Below its blades, a turbopump compresses gas between a smooth spinning drum and a fixed part round it, which is the part wanted here, 400 a year. Heights are from the base's top face: the drum is 150 mm across, starts at 15 mm and runs up to blades 200 mm across at 95 mm; the base has an exhaust channel from 138 to 176 mm diameter, 18 mm deep, and six M5 threads on a 189 mm circle, the first at 15°. The drum turns clockwise from above at 33,000 rpm, grows up to 0.35 mm in radius with speed and heat, and can shift 0.2 mm when it lands; rings of 202 mm bore stand round the part.

Growth and landing together take 0.55 mm, so I bore the sleeve to 151.6 mm, a gap of 0.8. A tighter bore would leak less but leave little before a rub.

Six right-hand grooves, each 16 mm wide along the axis and 3 deep, carry the gas down as the drum drags it clockwise. Their lead is 120 mm, so they repeat every 20 mm with 4 mm lands between. They run out at both ends, which lets gas in at the top and out into the channel, and lets a lathe cut them as a six-start thread in 6061.

The sleeve ends at 92 mm, 3 mm under the blades. At its foot an 8 mm flange, 200 mm across, takes the six screws, and a 4 mm spigot, 175.9 mm across, centres it in the channel's outer wall.

The part in CadQuery (millimetres):

```python
"""Drag stator."""

import cadquery as cq

EDGE = 0.3
PLAY = 0.05
CLEAR = {3: 3.4, 4: 4.5, 5: 5.5, 6: 6.6, 8: 9, 12: 14}
BASE_H = 80
INLET_Z = 330
FLANGE_T = 16
FLANGE_Z = INLET_Z - FLANGE_T
SHOULDER_Z = FLANGE_Z + 3
CHANNEL_R = (69, 88)
BLADES = {"lower": (75, 4.5, 36, 25, 20, 1.2), "middle": (68, 7, 32, 45, 30, 1.5), "upper": (42, 12, 20, 60, 30, 1.5)}
STAGES = 4 * ["lower"] + 2 * ["middle"] + 2 * ["upper"]
TIP_R = 100
BLADE_GAP = 1.5
PITCH = {kind: 2 * (blade[1] + BLADE_GAP) for kind, blade in BLADES.items()}
STACK_Z = SHOULDER_Z - sum(PITCH[kind] for kind in STAGES)
DRUM_R = BLADES["lower"][0]
DRAG_R = DRUM_R + 0.8  # the drum grows 0.2 at speed
DRAG_H = STACK_Z - PITCH["lower"] / 2 - 3 - BASE_H
DRAG_SPIGOT, DRAG_SCREWS = 4, (94.5, 6, 15)
DRAG_STARTS, DRAG_LEAD, DRAG_GROOVE, DRAG_DEPTH = 6, 120, 16, 3  # grooves of one depth
FOOT_T = 8  # thickness of the flange


def drag_sleeve():
    outer_r = CHANNEL_R[1] - PLAY
    return (
        cq.Workplane("XZ")
        .polyline([(DRAG_R, -DRAG_SPIGOT), (outer_r, -DRAG_SPIGOT), (outer_r, 0), (TIP_R, 0), (TIP_R, FOOT_T),
                   (DRAG_R + 10, FOOT_T), (DRAG_R + 10, DRAG_H), (DRAG_R, DRAG_H)])
        .close()
        .revolve(360, (0, 0), (0, 1))
        # outside corners only: both ends and the flange rim
        .edges("%CIRCLE")
        .filter(lambda e: e.radius() > TIP_R - 1 or not -1 < e.Center().z < FOOT_T + 1)
        .chamfer(EDGE)
    )


start = -DRAG_SPIGOT - DRAG_GROOVE / 2 - 1
helix = cq.Wire.makeHelix(DRAG_LEAD, DRAG_LEAD, DRAG_R, center=cq.Vector(0, 0, start))
groove = (
    cq.Workplane("XZ")
    .center(DRAG_R, start)
    .rect(2 * DRAG_DEPTH, DRAG_GROOVE)
    .sweep(cq.Workplane(obj=helix), isFrenet=True)
)

stator = drag_sleeve()
for i in range(DRAG_STARTS):
    stator = stator.cut(groove.rotate((0, 0, 0), (0, 0, 1), i * 360 / DRAG_STARTS))

screw_r, screw_count, screw_angle = DRAG_SCREWS
stator = (
    stator.copyWorkplane(cq.Workplane("XY", origin=(0, 0, FOOT_T)))
    .polarArray(screw_r, screw_angle, 360, screw_count)
    .hole(CLEAR[5])
)

result = stator
```
